- Body-side half of a plug-in arm joint, for anticlockwise rotors. Depths run inward from its mouth; angles run anticlockwise from the bottom, as seen into the mouth.
- A carbon tube, 40 x 38, comes from the body and ends at depth 44. Its 3.1 mm rivet hole is at depth 63, at 180 degrees.
- The arm's spigot, 42.45 mm, enters to depth 32. Its 47.6 mm flange rests on the mouth, and a 44.8 mm step pushes in a 42 x 1.5 O-ring over the last 1.5 mm.
- A nut, M50 x 1.5, reaches to depth 11.
- The body's shell, bore 47, ends at depth 14 and is bonded round the part.
- Electrical receptacle: 19.6 mm body, two M2.5 screws 28 apart, at 90 and 270 degrees, flange at depth 40.
- Spigot holes: 4.2 mm at radius 16, at 0 and 140 degrees. Clockwise arms have 0 and 165 and must not enter.
- Load: 66 N, 496 mm beyond the mouth; 3 kN clamping.
- Outdoors, rain; 300 a year.

Nearly every surface is round about one axis, so I turn it from 6061-T6 and drill the rest.

The rear sleeve overlaps the carbon tube by 26 mm. About 37 N m there puts 37,000 / (π × 20² × 26) = 1.1 MPa into the glue, and one rivet hole clocks the part. A 4 mm wall stops the tube and carries the receptacle.

That wall also has two 3.98 mm press holes for 4 x 26 mm dowels, at 0 and 140 degrees. They stand 22 mm out of the wall, to depth 18. On a clockwise arm the second hole lies 6.9 mm away, so the arm stops there, 14 mm short of home. The nut's thread catches only 11 mm from home and the contacts meet later still, so a wrong arm can be neither fastened nor connected.

The 42.5 mm bore guides the spigot. At the mouth, a 45 mm gland squeezes the O-ring by 15 percent. A 15 degree lead-in with rounded edges keeps the ring from being cut as it slides in.

The thread is 13 mm long, and a 46.6 mm land behind it centres the shell with a 0.2 mm glue line.

The part in OpenSCAD (millimetres):

```openscad
// Arm socket CCW. z = 0 is its inner end and the mouth is at z = 70; x points down. Places along the arm, such as SOCKET_FROM, count from the body's axis.

$fn = 96;
eps = 0.01;

GLUE = 0.2;  // glue line
RIVET_HOLE = 3.1;
WALL = 1;
STUB_R = 24.5;
STUB_END = 298;
SLEEVE_D = 43;
TUBE_D = 40;
SOCKET_FROM = 242;
SOCKET_TO = 312;
SOCKET_BORE = 42.5;
SOCKET_WALL_AT = 268;
SOCKET_RIVET_AT = 249;
SOCKET_BODY_AT = 265;
SOCKET_BODY_D = 45;
LAND_AT = 289;
LAND_D = 2 * (STUB_R - WALL - GLUE);  // the land centres the shells' stub
THREAD_AT = STUB_END + 1;
END_WALL = 4;
PLUG_HOLE = 20;
PLUG_SCREWS = 28;
KEY_SEAT = 3.98;
KEY_R = 16;
KEY_ANGLES = [0, 140];  // an arm goes in one way only, and only into a socket of its own hand
RING_THREAD = 50;
// gland for an O-ring 42 x 1.5, squeezed 15 %; the ring goes in with silicone grease
SEAL_D = 45;
SEAL_W = 2;
// the gland's lead-in, rounded at the mouth and into the bore: ISO 3601-2
SEAL_LEAD = 1.5;
SEAL_LEAD_ANGLE = 15;
SEAL_MOUTH_ROUND = 0.3;
SEAL_BORE_ROUND = 2;

function polar(radius, angle) = radius * [cos(angle), sin(angle)];

function arc(centre, radius, from, to, steps = 12) =
    [for (i = [0:steps]) centre + polar(radius, from + (to - from) * i / steps)];

PLUG_HOLES = [[0, PLUG_SCREWS / 2], [0, -PLUG_SCREWS / 2]];
KEYS = [for (angle = KEY_ANGLES) polar(KEY_R, angle)];

wall = SOCKET_WALL_AT - SOCKET_FROM;
body = SOCKET_BODY_AT - SOCKET_FROM;
land = LAND_AT - SOCKET_FROM;
step = THREAD_AT - SOCKET_FROM;
end = SOCKET_TO - SOCKET_FROM;
bore = SOCKET_BORE / 2;
seat = TUBE_D / 2 + GLUE;
sleeve = SLEEVE_D / 2;
thread = RING_THREAD / 2;
gland = SEAL_D / 2;
mouth = gland + SEAL_LEAD * tan(SEAL_LEAD_ANGLE);
floor = end - SEAL_LEAD - SEAL_W;

// centres of the lead-in's two rounds
mouth_round = [mouth + SEAL_MOUTH_ROUND * tan((90 - SEAL_LEAD_ANGLE) / 2), end - SEAL_MOUTH_ROUND];
bore_round = [gland + SEAL_BORE_ROUND, end - SEAL_LEAD - SEAL_BORE_ROUND * tan(SEAL_LEAD_ANGLE / 2)];

module socket_body() {
    rotate_extrude()
        polygon(concat(
            [
                [seat + 0.4, 0],
                [sleeve, 0],
                [sleeve, body - 1],
                [SOCKET_BODY_D / 2, body],
                [SOCKET_BODY_D / 2, land - 1],
                [LAND_D / 2, land],
                [LAND_D / 2, step],
                [thread, step],
                [thread, end - 1],
                [thread - 1, end]
            ],
            arc(mouth_round, SEAL_MOUTH_ROUND, 90, 180 - SEAL_LEAD_ANGLE),
            arc(bore_round, SEAL_BORE_ROUND, 180 - SEAL_LEAD_ANGLE, 180),
            [
                [gland, floor],
                [bore + 0.3, floor],
                [bore, floor - 0.3],
                [bore, wall + END_WALL],
                [PLUG_HOLE / 2, wall + END_WALL],
                [PLUG_HOLE / 2, wall],
                [seat, wall],
                [seat, 0.4]
            ]
        ));
}

module wall_holes(places, d) {
    for (place = places)
        translate([place[0], place[1], wall - eps])
            cylinder(d = d, h = END_WALL + 2 * eps);
}

difference() {
    socket_body();
    wall_holes(PLUG_HOLES, 2.5);
    wall_holes(KEYS, KEY_SEAT);
    translate([0, 0, SOCKET_RIVET_AT - SOCKET_FROM])
        rotate([0, -90, 0])
            cylinder(d = RIVET_HOLE, h = SLEEVE_D);
}
```
